Four posts carry the plate from which a robot arm's turning servo hangs. Design the post.

- It stands between a 5 mm deck below and a 4 mm plate above. An M4 x 12 screw comes through each, on the post's axis.
- The servo reaches 35 mm below the upper plate, and its leads need at least 10 mm under that. Keep the post below 55 mm.
- The posts stand on a 38.1 x 57.15 mm rectangle. The servo's side is 12.6 mm from each post's axis.
- The servo can stall at 1.5 N m about the vertical, and the arm tips the plate with up to 0.66 N m. The four posts share both.
- A user must be able to stop the post turning while tightening either screw.
- 800 are needed a year, for dry indoor use.

Hexagon bar gives the spanner its flats without any milling, so the post is sawn from 9.5 mm aluminium hexagon and only its ends are worked. Its corners reach 5.5 mm from the axis, well clear of the servo at 12.6 mm.

The length is 48 mm: 35 mm for the servo and 13 mm for the leads.

Each end is tapped M4 to 10 mm in a hole drilled 13 mm deep. The screws enter 8 mm through the plate and 7 mm through the deck, so neither bottoms before it clamps.

At stall each post sees 1.5 N m / (4 x 34.3 mm) = 11 N sideways. With both ends held, that bends it by 11 x 24 = 264 N mm, about 3 MPa at the threaded section. Tipping adds about 10 N along a post, which is slight. The ends are faced to seat square, and their corners are broken for handling.

The model, in build123d:

```python
"""Standoff."""

import math
from functools import cache
from build123d import *

STANDOFF_AF, STANDOFF_L, STANDOFF_CHAMFER = 9.5, 48, 0.5
STANDOFF_DRILL, STANDOFF_DRILL_DEPTH, STANDOFF_TAP_DEPTH = 3.3, 13, 10


@cache
def make_standoff():
    point = STANDOFF_DRILL / 2 / math.tan(math.radians(59))
    corner = STANDOFF_AF / math.sqrt(3)
    with BuildPart() as standoff:
        with BuildSketch():
            RegularPolygon(STANDOFF_AF / 2, 6, major_radius=False)
        extrude(amount=STANDOFF_L)
        # each end: a tapped hole with a lead-in, and the corners broken
        with BuildSketch(Plane.XZ, Plane((0, 0, STANDOFF_L), x_dir=(1, 0, 0), z_dir=(0, 1, 0))):
            Polygon((0, 0), (2.2, 0), (2, 0.2), (2, STANDOFF_TAP_DEPTH), (STANDOFF_DRILL / 2, STANDOFF_TAP_DEPTH),
                    (STANDOFF_DRILL / 2, STANDOFF_DRILL_DEPTH), (0, STANDOFF_DRILL_DEPTH + point), align=None)
            Polygon((corner - STANDOFF_CHAMFER, 0), (corner + 1, 0), (corner + 1, STANDOFF_CHAMFER + 1), align=None)
        revolve(axis=Axis.Z, mode=Mode.SUBTRACT)
    return standoff.part


result = make_standoff()
```
